A GPS module needs a lid with a clear view of the sky, at the tail of a small drone flown in dry weather.

The module is stepped: a board 18 × 18 and 0.8 thick at the bottom, a 15 × 15 antenna above it, and a foam-tape pad on top, 5.1 high in all. It hangs from the lid by that tape.

Below is a cup with a 22 × 21.6 outline and 3.2 corner radius. Take the centre of its rim as origin, y to the rear. Four 1.6 pegs on the rim, 1.2 high, stand just inside its corners, at (±8.59, ±8.39), to line up the lid. M2 screws come down at (±14.2, −5.7) through the cup's ears, which are 5.5 wide and level with the rim. A circuit-board tongue, 13 wide and 1 thick, lies on the rim's level and enters from the front. Wires rise to the module beside it and need about 4 of height. Annual quantity 20,000.

Metal would blind the GPS, so the lid is polycarbonate, which passes radio and takes knocks. It is injection moulded with an even 1.2 mm wall and parted at its rim.

The height adds up from the contents: 4.2 mm for wires, 5.1 mm for the module and 1.2 mm of roof make 10.5 mm. The sides rise almost straight for 4.5 mm, then lean in by 15°. That follows the module's step from 18 to 15 mm, and still leaves about 0.35 mm beside its board. The top edge is rounded 0.9 mm.

Inside, the corners have a 2 mm radius and drop over the cup's four pegs, so the lid needs no sockets of its own. Ears 1.5 mm thick lie on the cup's ears, with 2.2 mm holes, and two screws clamp both halves. A notch in the front wall, 13.6 mm wide and 1.3 mm high, passes the tongue with 0.3 mm to spare.

The model, in FreeCAD:

```python
"""Pod cap, drawn in the drone's frame: the centre of the cup's rim lies at (0, 65.7, 21)."""

import FreeCAD as App
import Part
from FreeCAD import Vector
from math import cos, radians, sin, tan

SIDES = (1, -1)
DRAFT = 1
M2_CLEAR = 2.2
REAR_POST = (14.2, 60)
TAIL_BOSS_TOP = 21
REAR_POST_TOP = 19.5
REAR_POST_W = 5.6
REAR_POST_BEVEL = 1.4
TAIL_BOARD_T = 1
TAIL_BOARD_TOP = TAIL_BOSS_TOP + TAIL_BOARD_T
POD_W = 22
POD_L = 21.6
POD_Y = 65.7
POD_WALL = 1.2
POD_SHOULDER = 25.5
POD_TOP = 31.5
POD_BEVEL = 15
POD_EAR_T = 1.5
POD_SEAM = REAR_POST_TOP + POD_EAR_T
POD_CORNER = 3.2
TONGUE_X = 6.5


def both(half):
    """A closed outline from its +x half."""
    return [*half, *[(-x, y) for x, y in reversed(half) if x]]


def pair(spot):
    return [(s * spot[0], spot[1]) for s in SIDES]


def bevelled(half_x, half_y):
    """The plan of both ears, as one strip with cut corners."""
    c = REAR_POST_BEVEL
    points = both([(half_x - c, -half_y), (half_x, c - half_y), (half_x, half_y - c), (half_x - c, half_y)])
    return Part.Face(Part.makePolygon([Vector(x, y, 0) for x, y in [*points, points[0]]]))


def pod_plan(z, inset=0):
    r = POD_CORNER - inset
    x = POD_W / 2 - inset - r
    y = POD_L / 2 - inset - r
    corners = []
    for sx, sy, start in ((1, 1, 0), (-1, 1, 90), (-1, -1, 180), (1, -1, 270)):
        centre = Vector(sx * x, POD_Y + sy * y, z)
        angles = [radians(start + turn) for turn in (0, 45, 90)]
        corners.append([centre + Vector(r * cos(a), r * sin(a), 0) for a in angles])
    edges = []
    for corner, following in zip(corners, [*corners[1:], corners[0]]):
        edges.append(Part.Arc(*corner).toShape())
        edges.append(Part.LineSegment(corner[-1], following[0]).toShape())
    return Part.Wire(edges)


def pod_ears(z):
    strip = bevelled(REAR_POST[0] + REAR_POST_W / 2 - 0.1, REAR_POST_W / 2 - 0.05)
    ears = strip.translated(Vector(0, REAR_POST[1], z)).extrude(Vector(0, 0, POD_EAR_T))
    ears = ears.makeFillet(0.6, [e for e in ears.Edges if e.BoundBox.ZLength > POD_EAR_T / 2])
    for x, y in pair(REAR_POST):
        ears = ears.cut(Part.makeCylinder(M2_CLEAR / 2, POD_EAR_T + 2, Vector(x, y, z - 1)))
    return ears


def pod_cap_body(inset):
    shoulder = POD_SHOULDER - inset * tan(radians(POD_BEVEL / 2))
    top = POD_TOP - inset
    lean = (shoulder - POD_SEAM) * tan(radians(DRAFT))
    bevel = (top - shoulder) * tan(radians(POD_BEVEL))
    plans = [
        pod_plan(POD_SEAM, inset),
        pod_plan(shoulder, inset + lean),
        pod_plan(top, inset + lean + bevel),
    ]
    body = Part.makeLoft(plans, True, True)
    rim = [e for e in body.Edges if e.CenterOfMass.z > top - 0.01]
    return body.makeFillet(0.3 if inset else 0.9, rim)


def make_pod_cap():
    """Covers the GPS module, which hangs from its roof."""
    cap = pod_cap_body(0).fuse(pod_ears(POD_SEAM)).removeSplitter()
    cap = cap.cut(pod_cap_body(POD_WALL))
    # passes the circuit-board tongue
    width = 2 * TONGUE_X + 0.6
    corner = Vector(-width / 2, POD_Y - POD_L / 2 - 2.5, POD_SEAM)
    cap = cap.cut(Part.makeBox(width, 5, TAIL_BOARD_TOP + 0.3 - POD_SEAM, corner))
    return cap.removeSplitter()


result = make_pod_cap()
Part.show(result)
```
